- Closes the top of a machine hood, 900 mm wide and 850 mm deep, against dust. Datum: middle of the width, and the hood's front face.
- It rests on a frame of 40 mm rails along all four edges.
- Corner posts, 40 mm square, have caps that stand 5 mm above the rails.
- The rails take M5 screws at x = ±250 mm, 20 and 830 mm from the front, and at x = ±430 mm, 425 mm from the front.
- A sheet-metal box below takes two 4.2 mm tapping screws at x = ±200 mm, 186 mm from the front.
- A signal beacon of 0.28 kg stands at x = 340 mm, 100 mm from the front, on three screws on a 48 mm circle. Its leads pass through its centre.
- One person must be able to lift the roof off.
- Nobody stands on it. 200 a year.

A flat sheet is enough, as rails support every edge. Aluminium 5052 of 2.28 mm weighs 4.5 kg; steel of 1.5 mm would weigh 8.6 kg, which is awkward to lift overhead. By a simple plate estimate it sags about 1 mm under its own weight.

It measures 884 x 834 mm, 8 mm inside the hood on each side, so no sharp edge stands out. Notches of 33 x 33 mm clear the corner caps by 1 mm.

Six 6 mm holes give the M5 screws some play, since the rails' nuts can slide. Two 5 mm holes take the screws to the box. For the beacon there are three 3.3 mm pilot holes, in which tapping screws cut their own thread, and a 16 mm hole that has room for a grommet round the leads. The laser cuts everything in one pass, and powder coat finishes it.

CAD program (build123d, mm):

```python
"""Roof. Its underside lies on z = 0, and the hood's front face on y = 100."""

import math
from build123d import *

UP = Vector(0, 0, 1)
SIDES = (-1, 1)
CUT = Mode.SUBTRACT
PILOT = 3.3  # for 4.2 tapping screws
WIDTH = 900
DEPTH = 950
POST_X = 430
PROFILE = 40
POST_YS = (120, 930)
UPRIGHT_Y = 625
INNER_X = POST_X - PROFILE / 2
FRONT_GAP = (POST_YS[0] + PROFILE / 2, UPRIGHT_Y - PROFILE)
REAR_GAP = (UPRIGHT_Y + PROFILE, POST_YS[1] - PROFILE / 2)
BOX_Y = (106, 300)
ROOF_T, ROOF_IN, ROOF_SCREW_XS, ROOF_TIE_XS = 2.28, 8, (-250, 250), (-200, 200)
BEACON_AT = (340, 200)
BEACON_PCD = 48
BEACON_HOLE = 16


def circle_of(pcd, angles):
    return [(pcd / 2 * math.cos(math.radians(a)), pcd / 2 * math.sin(math.radians(a))) for a in angles]


def on_z(z, points):
    return [(a, b, z) for a, b in points]


def both(half):
    return (-half, half)


def span(pair):
    return pair[1] - pair[0]


def middle(pair):
    return (pair[0] + pair[1]) / 2


BEACON_SCREWS = circle_of(BEACON_PCD, (90, 210, 330))
ROOF_SCREWS = [(x, y) for x in ROOF_SCREW_XS for y in POST_YS] + [(s * POST_X, middle(POST_YS)) for s in SIDES]


def block(x, y, z, mode=Mode.ADD):
    with Locations((min(x), min(y), min(z))):
        Box(abs(span(x)), abs(span(y)), abs(span(z)), align=Align.MIN, mode=mode)


def rods(d, points, way, length, mode=Mode.ADD):
    with Locations(*[Plane(p, z_dir=way) for p in points]):
        Cylinder(d / 2, length, align=(Align.CENTER, Align.CENTER, Align.MIN), mode=mode)


def holes(d, points, way, depth):
    rods(d, points, way, depth, CUT)


x, y = WIDTH / 2 - ROOF_IN, (POST_YS[0] - PROFILE / 2 + ROOF_IN, DEPTH - ROOF_IN)
with BuildPart() as roof:
    block(both(x), y, (0, ROOF_T))
    for s in SIDES:
        block((s * (INNER_X - 1), s * x), (y[0], FRONT_GAP[0] + 1), (0, ROOF_T), CUT)
        block((s * (INNER_X - 1), s * x), (REAR_GAP[1] - 1, y[1]), (0, ROOF_T), CUT)
    holes(6, on_z(0, ROOF_SCREWS), UP, ROOF_T)
    holes(5, [(v, BOX_Y[1] - 14, 0) for v in ROOF_TIE_XS], UP, ROOF_T)
    holes(PILOT, [(BEACON_AT[0] + a, BEACON_AT[1] + b, 0) for a, b in BEACON_SCREWS], UP, ROOF_T)
    holes(BEACON_HOLE, [(*BEACON_AT, 0)], UP, ROOF_T)

result = roof.part
```
